The block in the middle of a two-wheeled drive unit carries a gear case on each side and rocks up to 3° each way on a pin. Its datum is the crossing of wheel axle and pin. The flat backs of the gear cases lie 98 mm apart along the axle. Each is held by four M6 screws on a 70 mm circle, at 45°, and two 6 mm dowels 66 mm apart along the pin. The pin is 20 mm thick, 0.04 over size on its middle 60 mm, and must not turn in the block. Bronze flanges of 34 mm diameter face the block at both ends of the pin, 80.3 mm apart. Cables 13 mm thick pass over the block, their undersides 37.5 mm above the axle and their middles up to 34 mm to either side of the pin. Each wheel pushes up with at most 4.8 kN, 86 mm outside its joint; the unit pulls along the pin with 2.9 kN. 600 a year.

Four of the six faces locate something, so I mill it from sawn 6061 flat bar, 80 x 98 x 70 mm, and anodise it with the fits masked. With the block level, its 70 mm height stays 2.5 mm under the cables. Rocked 3°, its top rises by 34 x tan 3° = 1.8 mm under the outermost cable, which leaves only 0.7 mm. The length of 80 leaves 0.15 mm of play at each bronze flange, which bears 2.9 kN on 560 mm², about 5 MPa.

The wheel's push bends each joint with 4.8 x 86 = 413 Nm. Taken about the block's edge, that loads the two far screws with 3.4 kN each, well under an M6's preload of about 9 kN. The threads are 15 mm deep because aluminium needs the length.

The dowels take the shear. Both holes of a pair are reamed H7 in one set-up, to a position of 0.02 mm, or the second dowel would not enter the case. The bore is reamed right through for the pressed pin and chamfered 0.5 mm.

The model, in CadQuery:

```python
"""Motor seat. Z is the axle and X the rocking pin."""

import math
import cadquery as cq

LEAD_IN = 0.5
EDGE_BREAK = 0.4  # on the cut edges that a hand meets
PITCH = {3: 0.5, 4: 0.7, 5: 0.8, 6: 1, 8: 1.25, 10: 1.5, 12: 1.75}
TAP_DRILL = {3: 2.5, 4: 3.3, 5: 4.2, 6: 5, 8: 6.8, 10: 8.5, 12: 10.2}
DOWEL = 6
DOWEL_HOLE = 10
REDUCER_PCD = 70
SEAT = (80, 98, 70)
SEAT_DOWEL_X = 33
COVER_TAP = 15
CASE_V = SEAT[1] / 2
PIN_D = 20


def circle_of(pcd, count, start=0):
    return [(pcd / 2 * math.cos(a), pcd / 2 * math.sin(a)) for a in (math.radians(start + 360 * k / count) for k in range(count))]


FLANGE_HOLES = circle_of(REDUCER_PCD, 4, 45)
SEAT_DOWELS = [(-SEAT_DOWEL_X, 0), (SEAT_DOWEL_X, 0)]


def bore(body, d, z0, z1, at):
    tools = cq.Workplane("XY", origin=(0, 0, z0)).pushPoints(at).circle(d / 2).extrude(z1 - z0)
    return body.cut(tools)


def tapped(body, d, z, depth, at):
    """A blind thread from the face at z, upward if depth is positive, with its core hole three pitches deeper."""
    body = bore(body, d, z, z + depth, at)
    return bore(body, TAP_DRILL[d], z, z + depth + math.copysign(3 * PITCH[d], depth), at)


seat = (
    cq.Workplane("XY")
    .box(SEAT[0], SEAT[2], SEAT[1])
    .edges()
    .chamfer(EDGE_BREAK)
    .faces(">X")
    .workplane(origin=(0, 0, 0))
    .hole(PIN_D)
    .edges("%CIRCLE")
    .chamfer(LEAD_IN)
)
for s in (1, -1):
    seat = tapped(seat, 6, s * CASE_V, -s * COVER_TAP, FLANGE_HOLES)
    seat = bore(seat, DOWEL, s * CASE_V, s * (CASE_V - DOWEL_HOLE), SEAT_DOWELS)

result = seat
```
